- Joins a motor's magnet bell to a sun gear and lets both spin on a fixed axle.
- Datum: the end that faces a fixed collar on the axle; z runs away from it.
- Bearings: two 6803 side by side (26 mm outside, 5 mm wide each), from z = 0 to 10.
- Sun gear: shank 20.04 mm in diameter with a 16.5 mm bore, from z = 12 to 20, with a shoulder at z = 20.
- Magnet bell: aluminium, 29.00 mm bore, from z = 15 to 20.
- Room: the wound stator leaves a 46 mm opening round the first 9 mm.
- Torque: 5 Nm peak, both directions, at up to 430 rpm.
- The winding can warm it by 80 K.
- Quantity: 800 a year.

Two of the three neighbours are steel and this part must grip them warm as well as cold, so it is steel too: C45, turned. Bearing seat and sun seat are cut in one chucking, and both bores are then ground, again in one chucking, so the gear runs true to the bearings. A plain sharp corner at z = 10 would give the grinding wheel no room to run out; the wheel leaves a radius there, and one over the bearing's own 0.3 mm corner keeps the bearing off its shoulder. So the seat ends in a relief groove 1.5 mm wide and 0.3 mm deep, from z = 8.5 to 10. The second bearing still has 3.5 mm of seat under its 5 mm width.

The bearing seat is 25.99 mm with a 3.5 mm wall, which makes the outside 33 mm and leaves 6.5 mm to the stator. At the groove the wall is 3.2 mm. The sun's shank has 0.04 mm of interference in a 20 mm bore. At about 50 MPa of fit pressure it holds 50 x 0.1 x 471 mm2 x 10 mm = 24 Nm, against 5 Nm.

The bell's seat is 29.08 mm. Over 80 K aluminium outgrows steel there by 0.027 mm, so about 0.05 mm of the 0.08 mm grip remains. A shoulder at z = 15 sets the bell's position.

The part in CadQuery (millimetres):

```python
"""Rotor hub. Runs on two thin bearings on the axle, and joins bell and sun gear.
Here z = 0 is the bell's shoulder; the brief's datum, the end at the collar, lies at z = -15."""

import cadquery as cq

LEAD_IN = 0.5
WARM_PRESS = 0.08
SEAT_PRESS = 0.02
COLLAR_Z, ROTOR_SEAT_END = (-18, -15), -5
SEAT_RELIEF = (1.5, 0.3)  # width, depth of the groove in which the grinding wheel runs out
BELL_WEB = (2, 5)
BELL_HUB = 33
SUN_SHANK = 20
BEARINGS = {"6202": (15, 35, 11), "6803": (17, 26, 5), "608": (8, 22, 7), "6005": (25, 47, 12)}


def bearing_seat(number, press=SEAT_PRESS):
    """Diameter and depth of the seat of a bearing's outer ring."""
    return BEARINGS[number][1] - press, BEARINGS[number][2]


def turned(corners):
    """A section revolved about z; a corner is (diameter, z)."""
    return (
        cq.Workplane("XZ")
        .polyline([(d / 2, z) for d, z in corners])
        .close()
        .revolve(360, (0, 0), (0, 1))
    )


def rotor_hub_outside():
    seat = BELL_HUB - 4 + WARM_PRESS
    return [(BELL_HUB, COLLAR_Z[1]), (BELL_HUB, BELL_WEB[0] - 2), (seat, BELL_WEB[0] - 2), (seat, BELL_WEB[1] - LEAD_IN), (seat - 1, BELL_WEB[1])]


def rotor_hub_inside():
    seat, _ = bearing_seat("6803", SEAT_PRESS / 2)
    relief, groove = ROTOR_SEAT_END - SEAT_RELIEF[0], seat + 2 * SEAT_RELIEF[1]
    return [(seat + 1, COLLAR_Z[1]), (seat, COLLAR_Z[1] + LEAD_IN), (seat, relief), (groove, relief), (groove, ROTOR_SEAT_END),
            (seat - 3, ROTOR_SEAT_END), (SUN_SHANK, ROTOR_SEAT_END + 1.5), (SUN_SHANK, BELL_WEB[1])]


result = turned(rotor_hub_outside() + rotor_hub_inside()[::-1])
```
